Rear end of a stepper motor, between the stator (z = 0) and a brake housing (z = 12.5), both 57 square. Seen from behind, x is right and y up from the shaft. The corners stay open to a radius of 5 round (±23.57, ±23.57), for the mounting screws.

- Stator: bore 38 H6. Coil ends, pins and their board reach z = 8.5 within an octagon of 51.8, outside a 39.7 circle. At the top the board's tab, 11 wide, runs on into the socket shell, with pins to z = 8.8. Pegs 2 across stand 0.25 proud of the stator at (25.3, 15.2) and quarter turns.
- Rotor: 0.08 of air gap in that bore; ends at z = −2.5.
- Bearing: 608, z = 2 to 9, its seat coaxial within 0.02 with whatever centres this part in the stator's bore; pushed rearward with 45 N. The 8 mm shaft goes on.
- Housing: bore 52, 3.5 deep, sealed by a 50 × 1 O-ring.
- M3 screws ending here: (25.3, −15.2) and opposite, from the front to z = 9.3; (25.3, 15.2) and quarter turns, from behind to z = 6.5. Passing through: (15.2, 25.3) and opposite.
- A 3 mm dowel enters 2.5 from behind at (25.3, −15.2).
- A socket shell slides in from the front at the top: 14.2 wide at y = 28.5, widening 30° a side down to 26.3, 9.4 long, its flanks drafted 2° to narrow rearward.

Brake torque is 3.6 N m. 20,000 yearly.

Bearing seat and centring ring must agree within 0.02, so one chucking cuts both the 22 mm seat and a 37.99 ring that enters the bore by 1.5. Held to js6, the ring has at most 0.034 of play in the bore, so the seat can stand 0.017 + 0.010 = 0.027 off the bore's axis, a third of the air gap. The seat's floor at z = 9 takes the 45 N from the bearing.

A380 is die-cast round this, with 1° of outside draft. The coil pocket is 9.5 deep, 1 mm past the coils' pins and 0.7 past the socket's, and leaves a 3 mm rear wall. The socket's dovetail is cast too: it opens to the front, so it draws with the pocket, narrows by 2° as the shell does, and has 0.1 of play a side for epoxy.

At the rear a turned spigot, 51.96 across and 3 high, centres the housing and carries the O-ring in a groove of 50.4.

Six holes are tapped M3 and two are 3.2 for the passing screws. The dowel shares the axis of one front screw, in a 3.1 hole 2.8 deep, so it needs no metal of its own in the crowded rim.

The part in CadQuery (millimetres):

```python
"""Rear bell."""

from math import cos, radians, sin, tan
import cadquery as cq

FRAME = 57
AXIS_H = FRAME / 2
MOUNT_PITCH = 47.14
FLUTE_R = 5
EDGE_R = 1.2
REAR_BELL_Z = 63.5
HOUSING_Z = 76
REAR_BELL_L = HOUSING_Z - REAR_BELL_Z
SEAM = 0.5  # for the chamfer where rear bell and brake housing meet: cast at 0.7, of which turning the face leaves 0.3
LUG_X, LUG_Y = 25.3, 15.2
COVER_SCREWS = [(LUG_X, LUG_Y), (-LUG_Y, LUG_X), (-LUG_X, -LUG_Y), (LUG_Y, -LUG_X)]
TIE_SCREWS = [(x, -y) for x, y in COVER_SCREWS]
MOTOR_SCREWS, HOUSING_SCREWS = TIE_SCREWS[::2], TIE_SCREWS[1::2]  # two end in the rear bell, two go on into the brake housing
M3 = 3
M3_CLOSE = 3.2
HOUSING_DOWEL = MOTOR_SCREWS[0]
HOUSING_DOWEL_D = 3
HOUSING_DOWEL_OUT = 2.5
DOWEL_PLAY = 0.1
DOWEL_CHAMFER = 0.3
STOCK, ROUND_STOCK = 0.4, 0.25  # left on the faces and on the diameters that are turned
BELL_DRAFT = 1
CORE_DRAFT = 3
RING_DRAFT = 2
CAST_R = 0.8
LEAD_IN = 0.4  # chamfer on spigot, centring ring and bearing seat
POCKET_AF, POCKET_R = 52.5, 3  # octagonal room for the coil ends, which leaves 0.8 beside the screws
REAR_POCKET = 9.5
CENTRING_H, CENTRING_PLAY, CENTRING_RELIEF = 1.5, 0.01, 0.25  # ring that enters the stator's honed bore
CENTRING_BORE, BEARING_BOSS_D, BEARING_BOSS_DROP = 33.4, 26.4, 1.5
REAR_HOLE_D = 16
SPIGOT_D = 52
SPIGOT_BORE = 47.4
SPIGOT_H = 3
SPIGOT_PLAY = 0.04
GROOVE_D = 50.4
GROOVE_W = 1.3
GROOVE_AT = 0.9
POLES = 8
POLE_PITCH = 360 / POLES
BORE_D = 38
DOVETAIL_W = 14.2
DOVETAIL_H = 2.2
DOVETAIL_ANGLE = 30
DOVETAIL_DRAFT = 2
DOVETAIL_PLAY = 0.1
BEARING_D = 22
BEARING_W = 7
BEARING_SETBACK = 2  # from the ends of the stack
REAR_SEAT = BEARING_SETBACK + BEARING_W


def polar(r, angle):
    return r * cos(radians(angle)), r * sin(radians(angle))


def lean(height, angle):
    return height * tan(radians(angle))


def profile(corners):
    """A closed outline through corners (u, v) or (u, v, radius)."""
    points = [corner[:2] for corner in corners]
    outline = cq.Sketch().polygon([*points, points[0]])
    for u, v, radius in (corner for corner in corners if len(corner) == 3):
        outline = outline.reset().vertices(cq.selectors.NearestToPointSelector((u, v, 0))).fillet(radius)
    return outline.reset()


def revolved(corners):
    """A body of revolution about Z; u is the radius and v the height."""
    return cq.Workplane("XZ").placeSketch(profile(corners)).revolve(360, (0, 0, 0), (0, 1, 0))


def drafted(outline, start, end, angle):
    """A prism that narrows from height start to height end."""
    return cq.Workplane("XY", origin=(0, 0, start)).placeSketch(outline).extrude(end - start, taper=angle)


def fluted_outline(flute_r=FLUTE_R):
    side, flute = FRAME / 2, MOUNT_PITCH / 2 - flute_r
    corners = []
    quarter = [(side, flute, EDGE_R), (flute, flute, flute_r), (flute, side, EDGE_R)]
    for _ in range(4):
        corners += quarter
        quarter = [(-y, x, radius) for x, y, radius in quarter]
    return profile(corners)


def octagon(across_flats, radius):
    return profile([(*polar(across_flats / 2 / cos(radians(POLE_PITCH / 2)), (k + 0.5) * POLE_PITCH), radius) for k in range(POLES)])


def bell_core(depth, seat):
    """The room in an end bell as cast, from the stack's face (z = 0) outward: coil pocket, centring ring and bearing boss."""
    top, floor = -CENTRING_H - STOCK, seat - STOCK
    ring_r, ring_bore, boss_r, seat_r = BORE_D / 2 + ROUND_STOCK, CENTRING_BORE / 2, BEARING_BOSS_D / 2, BEARING_D / 2 - ROUND_STOCK
    ring_lean, boss_lean = lean(depth - top, CORE_DRAFT), lean(depth - BEARING_BOSS_DROP, CORE_DRAFT)
    pocket = drafted(octagon(POCKET_AF, POCKET_R), -STOCK, depth, RING_DRAFT).faces(">Z").edges().fillet(CAST_R)
    return pocket.cut(
        revolved([(0, floor), (seat_r - lean(floor - BEARING_BOSS_DROP, CORE_DRAFT), floor, CAST_R), (seat_r, BEARING_BOSS_DROP),
                  (boss_r, BEARING_BOSS_DROP), (boss_r + boss_lean, depth, CAST_R), (ring_bore - ring_lean, depth, CAST_R),
                  (ring_bore, top), (ring_r, top), (ring_r + lean(depth - top, RING_DRAFT), depth, CAST_R), (ring_r + 2, depth),
                  (ring_r + 2, seat + 1), (0, seat + 1)])
    )


def centring_ring():
    top, ring_r, bore = -CENTRING_H - STOCK, BORE_D / 2 + ROUND_STOCK, CENTRING_BORE / 2
    return revolved([(bore, top), (ring_r, top), (ring_r + lean(3, RING_DRAFT), top + 3), (bore - lean(3, CORE_DRAFT), top + 3)])


def bell_turning(seat):
    """What the lathe takes off an end bell in one chucking: rim, centring ring and bearing seat."""
    r, seat_r = (BORE_D - CENTRING_PLAY) / 2, BEARING_D / 2
    return revolved([(0, seat), (seat_r, seat), (seat_r, BEARING_BOSS_DROP + LEAD_IN), (seat_r + 2 * LEAD_IN, BEARING_BOSS_DROP - LEAD_IN),
                     (seat_r + 2 * LEAD_IN, -CENTRING_H), (r - LEAD_IN, -CENTRING_H), (r, LEAD_IN - CENTRING_H), (r, CENTRING_RELIEF),
                     (r + 1, CENTRING_RELIEF), (r + 1, 0), (FRAME, 0), (FRAME, -5), (0, -5)])


def spigot_casting(face):
    r, bore, h = SPIGOT_D / 2 + 0.3, SPIGOT_BORE / 2, SPIGOT_H + STOCK
    return revolved([(bore - 2, face - 1), (r + 1.2, face - 1), (r + 1.2, face + STOCK), (r + 0.2, face + STOCK, CAST_R), (r, face + h),
                     (bore + 0.3, face + h), (bore, face, CAST_R), (bore - 2, face)])


def spigot_turning(face):
    """What the lathe takes off round a housing spigot, with its O-ring groove."""
    r, groove, top = (SPIGOT_D - SPIGOT_PLAY) / 2, face + GROOVE_AT, face + SPIGOT_H
    return revolved([(r, face), (FRAME, face), (FRAME, top + 1), (SPIGOT_BORE / 2 - 0.5, top + 1), (SPIGOT_BORE / 2 - 0.5, top), (r - LEAD_IN, top), (r, top - LEAD_IN),
                     (r, groove + GROOVE_W), (GROOVE_D / 2, groove + GROOVE_W), (GROOVE_D / 2, groove), (r, groove)])


def cored_hole(narrow_d, start, end, angle=CORE_DRAFT + 1):
    """A cast hole that widens from height start to height end."""
    return revolved([(0, start), (narrow_d / 2, start), (narrow_d / 2 + lean(abs(end - start), angle), end), (0, end)])


def spigot_well(face):
    """Inside a spigot the face stays as cast, without stock."""
    return cq.Workplane("XY", origin=(0, 0, face)).circle(SPIGOT_D / 2).extrude(1)


def dovetail_corners(play, top):
    foot = AXIS_H - DOVETAIL_H
    half = [(DOVETAIL_W / 2 + play + lean(DOVETAIL_H, DOVETAIL_ANGLE), foot), (DOVETAIL_W / 2 + play - lean(top - AXIS_H, DOVETAIL_ANGLE), top)]
    return half + [(-x, y) for x, y in reversed(half)]


def shell_notch():
    """The dovetail in the rear bell's top wall, open to the front."""
    corners = dovetail_corners(DOVETAIL_PLAY, AXIS_H + 2)
    foot = corners[0][0]
    return drafted(profile([(foot, POCKET_AF / 2 - 3), *corners, (-foot, POCKET_AF / 2 - 3)]), -STOCK, REAR_POCKET, DOVETAIL_DRAFT)


def rear_shaft_hole():
    return cored_hole(REAR_HOLE_D, REAR_BELL_L, REAR_SEAT - 1)


def rear_bell_casting():
    return (
        drafted(fluted_outline(), -STOCK, REAR_BELL_L + STOCK, BELL_DRAFT)
        .faces(">Z").edges().chamfer(SEAM + STOCK / 2)
        .cut(spigot_well(REAR_BELL_L))
        .union(spigot_casting(REAR_BELL_L))
        .cut(bell_core(REAR_POCKET, REAR_SEAT))
        .union(centring_ring())
        .cut(rear_shaft_hole())
        .cut(shell_notch())
    )


bell = (
    rear_bell_casting()
    .cut(bell_turning(REAR_SEAT))
    .cut(spigot_turning(REAR_BELL_L))
)

result = (
    bell.copyWorkplane(cq.Workplane("XY", origin=(0, 0, REAR_BELL_L)))
    .pushPoints(MOTOR_SCREWS + COVER_SCREWS)
    .hole(M3)
    .pushPoints(HOUSING_SCREWS)
    .hole(M3_CLOSE)
    .pushPoints([HOUSING_DOWEL])
    .cskHole(HOUSING_DOWEL_D + DOWEL_PLAY, HOUSING_DOWEL_D + 2 * DOWEL_CHAMFER, 90, HOUSING_DOWEL_OUT + 0.3)
)
```
